This shaft turns one end of a twin-chain pack conveyor: it drives one of two sprockets, while the other runs free on its own bearing ring, and which of them is driven differs from shaft to shaft. Measured from the conveyor's mid-plane, the sprockets are centred at ±25 mm with 24 mm hubs pointing outward and 30 mm bores; on one side a 25 x 52 x 15 mm ball bearing starts at 65 mm, and on the other a gearbox's hollow 25 mm output starts at 67 mm and is 104 mm deep, and all keys are 8 x 7 x 25 mm. The gearbox gives 22 N m rated and 50 N m peak, with frequent starts and stops in a dry hall, and 24 shafts are needed a year.

One shaft should serve all positions, so it has a sprocket keyway on both sides, centred 35.5 mm from the mid-plane under each hub. Only one gets a key.

The 29.98 mm body slides into the 30 mm bores. It ends at 65 mm on the bearing side and 67 mm on the gearbox side, and these shoulders place the shaft endways. The bearing journal is 25.012 mm for a press fit. The gearbox stub is 24.98 mm, so the gearbox can be pulled off, and it is 60 mm long with a third keyway.

The weakest section is the stub at its keyway. Taking 25 - 4 = 21 mm as the full diameter, 50 N m gives 16T/πd³ = 27 MPa, low for C45 even with reversals. The key there carries 50 / 0.0125 = 4 kN. The shaft is turned from bar, the keyways are milled and the surface is blackened.

CAD program (FreeCAD, mm):

```python
"""Collator shaft."""

import FreeCAD as App
import Part
from FreeCAD import Vector

UP = Vector(0, 0, 1)
RIGHT = Vector(1, 0, 0)
REAR = Vector(0, 1, 0)
KEY_W = 8
KEY_H = 7
KEY_L = 25
KEYWAY_SHAFT = 4
LEAD_IN = 0.5  # chamfer at seats, spigots and shaft ends


def both(v, middle=0):
    return middle - v, middle + v


COLLATOR_X, COLLATOR_Y, COLLATOR_Z, CARTON_X, CARTON_Y, CARTON_Z = -1775, (615, 885), 682, -860, 1115, 630
SIDE_T = 10
LINES = {  # left shaft, pitches between the shafts, half the inner width, half the chains' gauge, spacers, guide rail (from, to, screws)
    "Long": ((COLLATOR_X, COLLATOR_Y[0], COLLATOR_Z), 114, 55, 25, (140, 820, 1330, 1850, 2400, 2755), (185, 2885, 4)),
    "Short": ((COLLATOR_X, COLLATOR_Y[1], COLLATOR_Z), 37, 55, 25, (140, 800), (185, 930, 2)),
    "Carton": ((CARTON_X, CARTON_Y, CARTON_Z), 85, 95, 55, (140, 800, 1450, 2019), (370, 2150, 3))}
KEY_Z = 10.5
STUB_L = 62
JOURNAL_R = 25.012 / 2  # 25 m5, in a 6205


def spin(*corners):
    """Revolves a half section (radius, z) about z."""
    points = [Vector(radius, 0, z) for radius, z in corners]
    face = Part.Face(Part.makePolygon(points + points[:1]))
    return face.revolve(Vector(0, 0, 0), UP, 360)


def slot(point, length, width, thick):
    """A slot along z, centred on point and extruded along x."""
    a, b, tip = UP * ((length - width) / 2), REAR * (width / 2), UP * (length / 2)
    edges = [
        Part.LineSegment(point - a + b, point + a + b),
        Part.Arc(point + a + b, point + tip, point + a - b),
        Part.LineSegment(point + a - b, point - a - b),
        Part.Arc(point - a - b, point - tip, point - a + b),
    ]
    return Part.Face(Part.Wire([e.toShape() for e in edges])).extrude(RIGHT * thick)


def keyways(line, driven):
    """(radius, z) of a shaft's keys."""
    _, _, half, gauge, *_ = LINES[line]
    return [(15, z) for z in both(gauge + KEY_Z)] + [(12.5, -half - SIDE_T - STUB_L / 2)] * driven


line = "Long"
driven = True

out, c = LINES[line][2] + SIDE_T, LEAD_IN
shoulder, end, r = (-out - 2, -out - STUB_L, 12.49) if driven else (-out, -out - 15, JOURNAL_R)
p = spin((0, end), (r - c, end), (r, end + c), (r, shoulder), (14.99 - c, shoulder), (14.99, shoulder + c), (14.99, out - c), (14.99 - c, out), (JOURNAL_R, out),
         (JOURNAL_R, out + 15 - c), (JOURNAL_R - c, out + 15), (0, out + 15))
for radius, z in keyways(line, driven):
    p = p.cut(slot(Vector(radius - KEYWAY_SHAFT, 0, z), KEY_L, KEY_W, KEY_H))

result = p
Part.show(result)
```
